At the lower end of a robot's upper arm, this piece joins the shoulder joint to a tube. Heights count from the joint's end face. The joint has a Ø109.84 pilot, 3.5 mm high, with a 1.5 mm O-ring in a groove of Ø107.6 that seals against this piece, and sixteen tooth gaps with flanks at 30° to the end face, 2.6 mm deep and 3.2 mm wide at the floor, out to Ø124. A Ø3 pin on radius 50.5, in line with the middle of a gap, stands up to 8.5 mm. A split vee clamp grips 3 mm high lips with flanks at the same angle, which meet this piece's Ø124 lip at 1.5 mm, and ends at 5.5 mm. The tube, Ø110 outside and bored to Ø104.6 for 26 mm, starts at 42 mm and has two opposite Ø4.1 pin holes 8 mm from its end, one of them in line with the joint's pin. Leads pass through the middle. An emergency stop bends the connection with up to 650 N m. One per arm, 4,000 a year.

All its seats are round and coaxial, so I turn it from 6061-T6 and mill only the teeth and holes. The teeth end 0.4 mm above the gaps' floor, so their flanks carry the load and centre the joint. The Ø110 pilot bore squeezes the O-ring from 1.5 to 1.2 mm, and a 0.5 mm chamfer leads it in.

Under the clamp a ring 4 mm thick remains between the Ø110 pilot bore and the Ø118 neck: 650,000 / (π × 57² × 4) = 16 MPa. Behind the clamp the collar is Ø150 up to 17 mm, then flares down to the tube's Ø110.

Inside the tube runs a lap of Ø104.4, 25 mm long, which leaves 0.1 mm a side for epoxy. Its 3 mm wall is the weakest section, at 650,000 / 23,600 = 28 MPa. The bond sees 650,000 / (π × 52.2² × 25) = 3 MPa. Two reamed Ø4 holes take pins that keep the angle while it cures. A blind Ø3.4 hole accepts the joint's pin at one tooth position only. The Ø94 bore leaves plenty of room for the leads.

The model, in CadQuery:

```python
"""Shoulder collar."""

import math
import cadquery as cq

CLEAR = {3: 3.4, 4: 4.5, 5: 5.5, 6: 6.6}
LEAD_IN = 0.5
LAP_BOND = 0.1
FLANK = math.tan(math.radians(30))
TEETH, TOOTH_ROOT, TOOTH_TIP, HOLLOW_FLOOR, HOLLOW_WIDTH = 16, 0.3, -2.2, -2.6, 3.2
PLUG_LIP = 1.5
LIP_HEIGHT = 3
PLUG_BACK = 6
PILOT_RECESS = 4
TOOTH_GAP = 2
HOLLOW_GAP = 0.4
SEAM_PIN = 3
SEAM_PIN_OUT = 5

# Toothed flanges in a split vee clamp.
r, lip, pilot = 75, 62, 55
neck = lip - LIP_HEIGHT
bore = pilot - 8
pin_r = pilot - 4.5

UPPER_R, UPPER_WALL, LAP = 55, 3, 25
TUBE_SKIM = 0.3
LINK_PIN = 4
LINK_PIN_Z = 8
SHOULDER_COLLAR = 42

tube_r, wall, straight, length = UPPER_R, UPPER_WALL, 17, SHOULDER_COLLAR
lap = tube_r - wall + TUBE_SKIM - LAP_BOND


def band(inner, outer, low, high):
    return [(inner, low), (outer, low), (outer, high), (inner, high)]


def plug_section():
    """The end of an output flange or collar, from the inside outward."""
    return [
        (pilot, PILOT_RECESS),
        (pilot, TOOTH_ROOT + LEAD_IN),
        (pilot + LEAD_IN, TOOTH_ROOT),
        (pilot + TOOTH_GAP, TOOTH_ROOT),
        (pilot + TOOTH_GAP, TOOTH_TIP),
        (lip, TOOTH_TIP),
        (lip, PLUG_LIP),
        (neck, PLUG_LIP + LIP_HEIGHT * FLANK),
        (neck, PLUG_BACK),
    ]


def tooth_half(z):
    """Half a tooth's width at height z. All teeth are alike, so their flanks make one seat; tips and roots stay clear."""
    return HOLLOW_WIDTH / 2 + (z - HOLLOW_FLOOR) / FLANK


def tooth_gaps():
    low, high = tooth_half(HOLLOW_FLOOR), tooth_half(TOOTH_ROOT)
    tooth = (
        cq.Workplane("YZ", origin=(pilot + HOLLOW_GAP, 0, 0))
        .polyline([(-low, HOLLOW_FLOOR), (low, HOLLOW_FLOOR), (high, TOOTH_ROOT), (-high, TOOTH_ROOT)])
        .close()
        .extrude(lip - pilot + 1)
    )
    gaps = (
        cq.Workplane("XZ")
        .polyline(band(pilot + 1, lip + 0.5, TOOTH_TIP - 0.2, TOOTH_ROOT))
        .close()
        .revolve(360, (0, 0), (0, 1))
    )
    for k in range(TEETH):
        gaps = gaps.cut(tooth.rotate((0, 0, 0), (0, 0, 1), 360 * k / TEETH))
    return gaps


def collar_section():
    """A seam's plug, the flare down to the tube, and the lap that is bonded into it."""
    top = length + LAP
    return [
        *plug_section(),
        (r - LEAD_IN, PLUG_BACK),
        (r, PLUG_BACK + LEAD_IN),
        (r, straight),
        (tube_r, length - 5),
        (tube_r, length),
        (lap, length),
        (lap, top - 1),
        (lap - 1, top),
        (lap - 3 + LEAD_IN, top),
        (lap - 3, top - LEAD_IN),
        (lap - 3, PILOT_RECESS + 6 + lap - 3 - bore),
        (bore, PILOT_RECESS + 6),
        (bore, PILOT_RECESS),
    ]


def rim_at(z):
    return lambda e: e.geomType() == "CIRCLE" and abs(e.Center().z - z) < 0.01


ring = cq.Workplane("XZ").polyline(collar_section()).close().revolve(360, (0, 0), (0, 1))
ring = ring.edges().filter(rim_at(straight)).fillet(4)
ring = ring.edges().filter(rim_at(length - 5)).fillet(8)
ring = ring.cut(tooth_gaps())

# Blind hole for the seam pin, with a drill point
pin = CLEAR[SEAM_PIN] / 2
depth = SEAM_PIN_OUT + 0.5
pin_hole = (
    cq.Workplane("XZ", origin=(pin_r, 0, PILOT_RECESS))
    .polyline([(0, -0.5), (pin, -0.5), (pin, depth), (0, depth + 0.6 * pin)])
    .close()
    .revolve(360, (0, 0), (0, 1))
)

# Link pin holes through both sides of the lap
link_pin_holes = (
    cq.Workplane("YZ", origin=(0, 0, length + LINK_PIN_Z))
    .circle(LINK_PIN / 2)
    .extrude(tube_r, both=True)
)

result = ring.cut(pin_hole).cut(link_pin_holes)
```
